A copper bar of 101.6 × 3.175 mm must carry 1,200 A through four cabinets, twice what suits its section, and needs a partner on its rear face to take half. Along the bar from its middle, clamped joints with two 3/8-inch bolts, 38.1 mm apart across the bar, come at ±254 and ±762 mm, and splice plates cover both faces of the bar round bolts at ±965.2 and ±933.45. The walls that hold the bar's edges are 102.1 mm apart; 500 are needed a year, in tinned metal, and our plating tanks take only 1.5 m.

Half the current is 600 A. A second strip of the bar's own size, 101.6 × 3.175 mm, carries it at 1.9 A/mm², and at 2.3 where two joint holes of 10.5 mm cross it: 600 / ((101.6 - 21) × 3.175). It also fits between the same walls.

The strip is 1,816 mm long. Its ends lie 25.4 mm inside the inner splice bolts, which leaves the bar's rear face free for the splice plates.

The four joints press strip and bar together, but beyond the last joint 146 mm would hang free. Two 7 mm holes at each end, 16 mm from the edge, take bolts that tie the strip to the bar where current has to pass over.

ETP copper is bought as tinned flat bar, since this length won't go into the tanks, then sawn and drilled.

CAD program (CadQuery, mm):

```python
"""Middle bus leaf."""

import cadquery as cq

SECTIONS = 4
WIDTH = 508
LENGTH = SECTIONS * WIDTH
CENTRE = WIDTH / 2
CLEAR_14 = 7  # hole for 1/4-20
CLEAR_38 = 10.5  # hole for 3/8-16
PHASE_PITCH = 101.6
COLUMNS = [PHASE_PITCH * k for k in (-1, 0, 1)]
BAR_WIDTH = 101.6
BAR_T = 3.175
BOLT_SPAN = 38.1
BOLT_RISE = (-BOLT_SPAN / 2, BOLT_SPAN / 2)
LEAF_SETBACK, LEAF_EDGE = 107.95, 16  # 4-1/4 in; two bolts tie each end of a leaf to its bar

LEAF_HALF = LENGTH / 2 - LEAF_SETBACK
LEAF_TIES = [(way * (LEAF_HALF - LEAF_EDGE), y) for way in (-1, 1) for y in BOLT_RISE]


def joint_holes(column):
    return [(WIDTH * s + CENTRE + column - LENGTH / 2, y) for s in range(SECTIONS) for y in BOLT_RISE]


column = COLUMNS[1]
half = LEAF_HALF

leaf = (
    cq.Workplane("XY", origin=(0, 0, -BAR_T))
    .box(2 * half, BAR_WIDTH, BAR_T, centered=(True, True, False))
    .faces(">Z")
    .workplane(origin=(0, 0, 0))
    .pushPoints(joint_holes(column))
    .hole(CLEAR_38)
    .faces(">Z")
    .workplane(origin=(0, 0, 0))
    .pushPoints(LEAF_TIES)
    .hole(CLEAR_14)
)

result = leaf
```
